A welding table of structural steel stands on four legs that unscrew from below. In each corner bay under the top, this part joins a leg to two ribs and two aprons. Positions are from the leg's axis, depths from the top's underside.

- Apron faces lie at x = 80 and y = 80 mm, rib faces at x = -107 and y = -107 mm. The bay's upright corners carry welds.
- Each 6 mm rib has two notches 20.3 mm wide, centred at -78.5 and 51.5 mm along it. They open downwards and end at depth 78 mm. Midway between them is a hand hole 90 mm long, from depth 28 to 78 mm.
- Side holes end at depth 73 mm and start again at 107 mm; keep them free.
- The leg's 144 mm square head plate has four M12 screws on a 106 mm square, reaching 12.5 mm above it.
- Load: 5,900 N upwards, or a 500 N kick 800 mm below the joint.
- It must be possible to sweep out parts that fall through the top's 16 mm holes.
- The table stays unpainted, to carry welding current.
- 1,200 a year.

The leg must be tied to all four walls of the bay and come off from below. A flat plate of S355, laser cut and welded in, does this.

It is 186.7 mm square, with 0.15 mm of play a side. Two edges carry tabs 20 mm wide and 6 mm long. They seat in the rib notches and set the height, and they would foul the aprons if the plate were turned wrongly. The corners are clipped by 15 mm to clear the welds there.

The kick puts 500 x 800 / 106 / 2 = 1,900 N into each of two screws. At 12 mm thick, the plate gives M12 one diameter of thread without nuts, and lies between the rows of side holes. The tapping holes are narrower than the plate is thick, so they are drilled, not laser cut.

Two chutes, 70 x 28 mm, open along the rib edges. They pass anything that fits a 16 mm hole and end 7 mm clear of the head plate. The steel stays bare and oiled.

The part in build123d (millimetres):

```python
"""Leg mount. Fills a corner bay, and its tabs let it in one way round only; its origin is on the leg's axis, in the plate's lower face, 90 mm below the top's underside."""

from build123d import *

M12 = 12
LENGTH = 1200
PLATE_T = 10
INNER_L = LENGTH - 2 * PLATE_T
RIB_T = 6
MOUNT_PLAY = 0.3
CROSS_RIB_X = (-400, -150, 150, 400)
BAY_W = INNER_L / 2 - CROSS_RIB_X[-1] - RIB_T / 2
LEG_X = 510
END_T = 12  # thickness of the mount
MOUNT_CLIP = 15
TAB_W = 20
TAB_SPAN = 130
CHUTE_L, CHUTE_W, CHUTE_R = 70, 28, 12
SCREW_SQUARE = 106
BAY_SHIFT = (INNER_L - BAY_W) / 2 - LEG_X

side = BAY_W - MOUNT_PLAY
with BuildPart() as mount:
    with BuildSketch(Pos(BAY_SHIFT, BAY_SHIFT)) as outline:
        Rectangle(side, side)
        chamfer(outline.vertices(), MOUNT_CLIP)
        with PolarLocations(side / 2, 2, 180, 180):  # the two edges that meet ribs
            RectangleRounded(2 * CHUTE_W, CHUTE_L, CHUTE_R, mode=Mode.SUBTRACT)
            with GridLocations(0, TAB_SPAN, 1, 2):
                Rectangle(2 * RIB_T, TAB_W)
    extrude(amount=END_T)
    with GridLocations(SCREW_SQUARE, SCREW_SQUARE, 2, 2):
        Hole(M12 / 2)

result = mount.part
```
